Please design the driven wheel of a robotic lawn mower; we need 40,000 a year. It pulls a machine of up to 9.5 kg up wet grass slopes.

Measure z outward along the axle, in mm. The steel shaft is 12 in diameter with two flats, 9 across. Its shoulder is at z 8, the flats end at z 21.9, and an M8 nut with a 16 mm washer follows. The motor's bearing nose, 29 in diameter, ends at z 6.5 and stands still.

The axle is 100 above the ground. You have room from z -4 to 46.

On the outside the wheel carries a trim ring, 172 in diameter, whose back lies at z 27.3. It also carries a cover whose five screw bosses end at z 17, evenly spaced at radius 50, the first 36° from the line square to the flats. Their 2.9 mm screws come from the inner side.

Peak torque is 6.5 N m, and one wheel may carry 93 N.

Grip on wet turf decides the outside. Two rows of 15 lugs stand 10 mm above a rim of 90 mm radius, staggered by half a pitch so that one is always biting. At 6.5 N m a single lug pushes with 65 N. Just above its flared root that bends it with 65 × 7.5 / 65 = 7.5 MPa.

I mould the wheel in one piece from PP-GF30, parted between the two rows, so each row draws its own way.

The hub fills the shaft from z 8 to 22, just past the end of the flats, so the nut clamps the wheel against the shoulder. It clears the fixed bearing nose by 1.5 mm. Over 14 mm of flats the peak torque presses with about 44 MPa at the edges, which the glass-filled hub can take.

A 3 mm web, from z 14 to 17, meets the cover's bosses. Ten ribs on each side stiffen it, and the outer ones end at z 27.3 as the ring's seat.

The part in build123d (millimetres):

```python
"""Drive wheel."""

import math
from build123d import *

SMALL_CLEAR = 3.3
WHEEL_R = 100
WHEEL_W = 41
RIM_R = 90
LUGS = 15
FACE_SEAT = 29.3
POCKETS = 5
LUG, TREAD_RIB = [(RIM_R - 1.5, 3.9), (RIM_R + 2.5, 2.4), (WHEEL_R, 2.2)], [(RIM_R - 1.5, 3.2), (RIM_R + 2.2, 1.6)]  # radius, half width
WEB_FROM, WEB_TO, HUB_FROM, HUB_TO, FACE_SCREW_R = 14, 17, 8, 22, 50
AXLE_D, AXLE_FLATS = 12, 9


def slope(degrees):
    return math.tan(math.radians(degrees))


def round_about(radius, count, start=0.0):
    return [(radius * math.cos(a), radius * math.sin(a)) for a in (math.radians(start + 360 * k / count) for k in range(count))]


def contour(points, z, inset=0.0, radius=0.0):
    """A closed outline at height z, moved inward by inset, with round corners."""
    points = [Vector(x, y, z) for x, y in points]
    if sum(a.cross(b).Z for a, b in zip(points, points[1:] + points[:1])) < 0:
        points.reverse()
    corners = []
    for a, p, b in zip(points[-1:] + points, points, points[1:] + points[:1]):
        u, v = (p - a).normalized(), (b - p).normalized()
        corner, turn = p + Vector(0, 0, 1).cross(u + v) * (inset / (1 + u.dot(v))), math.atan2(u.cross(v).Z, u.dot(v))
        back = max(radius - math.copysign(1, turn) * inset, 0.5) * abs(math.tan(turn / 2)) if radius else 0
        corners.append((corner - u * back, u, corner + v * back))
    edges = []
    for (start, way, end), (following, _, _) in zip(corners, corners[1:] + corners[:1]):
        edges += ([Edge.make_tangent_arc(start, way, end)] if radius else []) + [Edge.make_line(end, following)]
    return Wire(edges)


def prism(points, start, end, draft=0.0, inset=0.0, radius=0.0):
    """An outline drawn from one height to another, up or down, narrowing by its draft."""
    first = contour(points, start, inset, radius)
    if not draft:
        return Solid.extrude(Face(first), (0, 0, end - start))
    return Solid.make_loft([first, contour(points, end, inset + abs(end - start) * slope(draft), radius)], ruled=True)


def turned(profile, at=(0, 0, 0), way=(0, 0, 1)):
    """A profile of (radius, height) turned about an axis."""
    return Solid.revolve(Face(Wire.make_polygon([(r, 0, z) for r, z in profile])), 360, Axis.Z).transform_shape(Plane(at, z_dir=way).reverse_transform)


def peg(d, start, end, at=(0, 0), draft=0.0):
    """A round boss, pin or hole along z: d at its start, narrower by its draft toward its end (wider, if that is negative)."""
    return turned([(0, start), (d / 2, start), (d / 2 - abs(end - start) * slope(draft), end), (0, end)], (*tuple(at)[:2], 0))


def rib(a, b, start, end, thick=2.0):
    """A rib from a to b on the plan, with half a degree of draft from its root at start."""
    a, b = Vector(a), Vector(b)
    side = Vector(0, 0, 1).cross(b - a).normalized() * (thick / 2)
    return prism([(p.X, p.Y) for p in (a - side, b - side, b + side, a + side)], start, end, 0.55)


middle, inside = WHEEL_W / 2, RIM_R - 3.4
with BuildPart() as wheel:
    with BuildSketch(Plane.XZ):
        Polygon((0, HUB_FROM), (9.6, HUB_FROM), (9.7, WEB_FROM), (inside - 0.2, WEB_FROM), (inside + 0.1, 0), (RIM_R - 1, 0), (RIM_R - 0.35, 0.8), (RIM_R, middle), (RIM_R - 0.35, WHEEL_W - 0.8), (RIM_R - 1, WHEEL_W),
                (inside, WHEEL_W), (inside - 0.3, WEB_TO), (9.7, WEB_TO), (9.6, HUB_TO), (0, HUB_TO), align=None)
    revolve(axis=Axis.Z)
    # Two rows of lugs with flared roots, staggered by half a pitch, and a low rib between each two
    for end, start in ((WHEEL_W - 0.9, 0), (0.9, 180 / LUGS)):
        for half, turn in ((LUG, start), (TREAD_RIB, start + 180 / LUGS)):
            bar = prism([(r, -w) for r, w in half] + [(r, w) for r, w in reversed(half)], middle, end, 0.8, 0.03, 1)
            add([bar.rotate(Axis.Z, turn + 360 * k / LUGS) for k in range(LUGS)])
    # Ribs on the inner side, and seats for the trim ring on the outer
    add([rib((x * 0.1, y * 0.1), (x, y), WEB_FROM + 1, HUB_FROM + 0.5) for x, y in round_about(inside + 1, 2 * POCKETS, 18)])
    add([rib((x * 0.72, y * 0.72), (x, y), WEB_TO - 1, FACE_SEAT - 2) for x, y in round_about(inside + 1, 2 * POCKETS, 18)])
    with BuildSketch(Plane.XY.offset(HUB_FROM)):
        Circle(AXLE_D / 2 + 0.05)
        Rectangle(AXLE_FLATS + 0.1, AXLE_D + 1, mode=Mode.INTERSECT)
    extrude(amount=HUB_TO - HUB_FROM, mode=Mode.SUBTRACT)
    add([peg(SMALL_CLEAR, WEB_FROM - 1, WEB_TO + 1, p) for p in round_about(FACE_SCREW_R, POCKETS, 180 / POCKETS)], mode=Mode.SUBTRACT)

result = wheel.part
```
